One corner of a rescue robot's sensor head rests on this bracket, and the head's 4 mm cable has to climb inside it, safe from water and rubble. In mm from the centre line and the track's axis, the upright side panel has its face 48 out, flush with a frame that ends 35 above the axis, and a slot 8 wide from 6 below to 24 above the axis, and 2.9 tapping screws come through it 8 either side at axis height, reaching 7.5 out; the head's floor lies at 54, with a 7 mm cable hole 4.5 out from the panel's face and the same screws 8 either side of it, reaching 6 down. The head overhangs the panel by 15, which is the room there is, and if the loaded robot lands upside down on this corner it may press with 183 N; we need 30 a year.

A closed channel that enters from the side and leaves at the top would have to be milled and drilled from several sides, and 30 a year don't pay for a mould. I print it in PA12 powder, where the hollow comes free and the loose powder leaves through the mouth.

The body stands 10 mm out from the panel. The channel is 9 mm wide and opens on the panel only from 7 below to 25 above the axis, just past the slot. Above that a 1.5 mm wall closes it, and a 7 mm hole leads up into the head. Gasket on the panel and under the head then seals the whole way.

At the foot the body is 31 mm wide, for the screws beside the channel; above, it narrows to 20. There 141 mm² of nylon remain, so 183 N press with 1.3 MPa. A 32 × 15 mm pad spreads the load under the head. Pilot holes of 2.3 mm are blind, so they let no water through.

The model, in CadQuery:

```python
"""Head duct. The bracket in which the head's cable climbs. Its channel opens against the panel, and at its top through the cable hole.

The panel's face is at y = -48, so that outward is -y; z runs up from the track's axis, and x from the middle of the slot.
"""

import cadquery as cq

PILOT_D = 2.3                          # for tapping screws in nylon
FRAME_OUT = 48
HEAD_Z = 54
DUCT_T = 10
DUCT_SCREW_X = 8
DUCT_Y = 52.5
DUCT_HOLE_D = 7
DUCT_MOUTH, DUCT_WALL = (-6, 24), 1.5  # from and to, where the head's cable leaves the panel


def front_bracket():
    """The bracket's outside, before channel and holes are cut."""
    face, half, foot, bevel = -FRAME_OUT - DUCT_T, 15.5, -15, 6
    flank_line = [(half, foot), (half, 23), (10, 26), (10, 46)]
    bracket = (
        cq.Workplane("XZ", origin=(0, -FRAME_OUT, 0))
        .polyline([*flank_line, *[(-x, z) for x, z in flank_line[::-1]]])
        .close()
        .extrude(DUCT_T)
    )
    bracket = bracket.edges("|Y and <Z").fillet(2)
    shoulders = cq.selectors.BoxSelector((-16, -60, 22), (16, -45, 27))
    bracket = bracket.edges("|Y").edges(shoulders).fillet(3)

    for way in (1, -1):
        bracket = bracket.cut(
            cq.Workplane("XY", origin=(0, 0, foot))
            .polyline([(way * (half - bevel), face), (way * (half + 1), face), (way * (half + 1), face + bevel + 1)])
            .close()
            .extrude(HEAD_Z - foot)
        )
    bracket = bracket.cut(
        cq.Workplane("YZ")
        .polyline([(face, foot), (face + 3, foot), (face, foot + 3)])
        .close()
        .extrude(half, both=True)
    )

    head = (
        cq.Workplane("XY", origin=(0, -DUCT_Y, HEAD_Z - 10))
        .box(32, 15, 10, centered=(True, True, False))
        .edges("|Z")
        .fillet(3)
    )
    return bracket.union(head)


face, low, high = -FRAME_OUT - DUCT_T, DUCT_MOUTH[0] - 1, DUCT_MOUTH[1] + 1
channel = (
    cq.Workplane("YZ")
    .polyline([
        (-FRAME_OUT, low),
        (-FRAME_OUT, high),
        (-FRAME_OUT - DUCT_WALL, high + DUCT_WALL),
        (-FRAME_OUT - DUCT_WALL, 45),
        (face + 2, 45),
        (face + 2, low),
    ])
    .close()
    .extrude(4.5, both=True)
)
top = cq.Workplane("XY", origin=(0, -DUCT_Y, HEAD_Z))
back = cq.Workplane("ZX", origin=(0, -FRAME_OUT, 0))

duct = (
    front_bracket()
    .cut(channel)
    .copyWorkplane(top)
    .pushPoints([(0, 0)])
    .hole(DUCT_HOLE_D, 9.5)
    .copyWorkplane(top)
    .pushPoints([(way * DUCT_SCREW_X, 0) for way in (1, -1)])
    .hole(PILOT_D, 7)
    .copyWorkplane(back)
    .pushPoints([(0, way * DUCT_SCREW_X) for way in (1, -1)])
    .hole(PILOT_D, 8.3)
)

result = duct
```
